Light guide for a robot's head: it brings the light of blue LEDs below it to seven small round eyes. 20 a year.

Datum: x across from the head's centre line, y rearward from a line 2.0 mm ahead of the head's rear edge, heights from the visor's rim. The head's outline has corners (±4.2, 2.0), (±4.2, −3.6) and (±2.2, −9.6).

The visor is an opaque ring whose inner face lies 1.25 mm inside that outline. It has seven notches, 1.06 mm wide and open at the top, with round bottoms centred 0.55 mm below the rim. One is in the middle of the front; three are on each slanted side, at 15, 48 and 81% of its length from the front corner. A collar passes under them, its top 1.2 mm below the rim. The lamp board lies 2.0 mm below the rim.

A cap lies on the rim and closes the top. Its two pegs, 1.2 mm thick and 1.0 mm long, point down at x ±1.4, y −0.8.

The light has to turn from the board below to seven eyes at the sides, so one clear piece does it all. It is printed in clear blue resin, which also tints the light.

The plate's top is painted matt white, because bare resin wouldn't turn the light. What enters the flat underside runs within 42° of the vertical (refractive index 1.5), so it would leave through a bare flat top, or meet an upright face at 48° or more and be thrown back; little would reach the eyes. The coat, about 0.02 mm thick and put on before the piece is fitted, scatters the light sideways in the resin. Over half of what a matt surface throws back (1 − 1/1.5² = 56%) runs more than 42° from the vertical, so the underside keeps it in the plate, and it can reach the rods. The rods stay bare; they have 0.03 mm below them in the notches, so the piece can sink by the coat's thickness.

A plate 1.1 mm thick fills the visor with 0.05 mm of room all round. It ends 0.1 mm above the collar's level, or 0.08 mm once the coat has lowered it, clear of the lamp board. Seven rods, 1.0 mm thick, grow out of its edge. Each starts 0.3 mm inside the edge and ends in a small cone that stands 0.15 mm outside the head's outline, where it catches the eye from the side. Five rods join the plate with their full thickness. The two next to the front corners join it with only about half, because the plate's corners lie almost on their axes; they need care until the visor's notches support them.

Because the notches are open at the top, the piece drops in from above with all its rods at once.

The cap's pegs go into a round hole and a slot 1.7 mm long, both right through. The slot accepts scatter in the pegs' distance and leaves 0.65 mm of resin to the plate's edge.

The model, in CadQuery:

```python
"""Diffuser. z counts from the floor under the robot; the visor's rim is at 56.2."""

import cadquery as cq

LEFT, RIGHT = 1, -1
SIDES = (LEFT, RIGHT)
WALL = 0.6
PEG_HOLE = 1.3
PEG_SLOT = 1.7  # length of the slot that takes the second peg of a pair
HEAD = [(-4.2, 2.0), (-4.2, -3.6), (-2.2, -9.6), (2.2, -9.6), (4.2, -3.6), (4.2, 2.0)]
COLLAR_TOP = 55.0
VISOR_TOP = 56.2
HEAD_PEG = (1.4, -0.8)
LENS_D, LENS_STEPS = 1.0, (0.15, 0.48, 0.81)


def peg_holes(hole, slot, bottom, top):
    """For a pair of pegs: the round hole places the piece, and the slot, which points at it, keeps the piece from turning."""
    plane = cq.Workplane("XY", origin=(0, 0, bottom))
    round_hole = plane.center(*hole).circle(PEG_HOLE / 2).extrude(top - bottom)
    long_hole = plane.center(*slot).slot2D(PEG_SLOT, PEG_HOLE).extrude(top - bottom)
    return round_hole.union(long_hole)


def lenses():
    """Where the seven lights stand on the head's outline, each facing outward along its z."""
    (xa, ya), (xb, yb) = HEAD[3], HEAD[4]
    z = VISOR_TOP - LENS_D / 2 - 0.05
    slant = [
        cq.Plane(
            origin=(side * (xa + t * (xb - xa)), ya + t * (yb - ya), z),
            xDir=(0, 0, 1),
            normal=(side * (yb - ya), xa - xb, 0),
        )
        for side in SIDES
        for t in LENS_STEPS
    ]
    front = cq.Plane(origin=(0, ya, z), xDir=(0, 0, 1), normal=(0, -1, 0))
    return [plane.location for plane in (front, *slant)]


# its top is painted matt white, which turns the light; the rods stay bare
diffuser = (
    cq.Workplane("XY", origin=(0, 0, COLLAR_TOP + 0.1))
    .polyline(HEAD)
    .close()
    .offset2D(-(2 * WALL + 0.1), "intersection")
    .extrude(VISOR_TOP - COLLAR_TOP - 0.1)
)

rod = (
    cq.Workplane("XZ")
    .polyline([(0, -1.6), (LENS_D / 2, -1.6), (LENS_D / 2, -0.1), (0.25, 0.15), (0, 0.15)])
    .close()
    .revolve(360, (0, 0, 0), (0, 1, 0))
)
for lens in lenses():
    diffuser = diffuser.union(cq.Workplane(obj=rod.val().moved(lens)))

diffuser = diffuser.cut(
    peg_holes(*((side * HEAD_PEG[0], HEAD_PEG[1]) for side in SIDES), COLLAR_TOP, VISOR_TOP)
)

result = diffuser
```
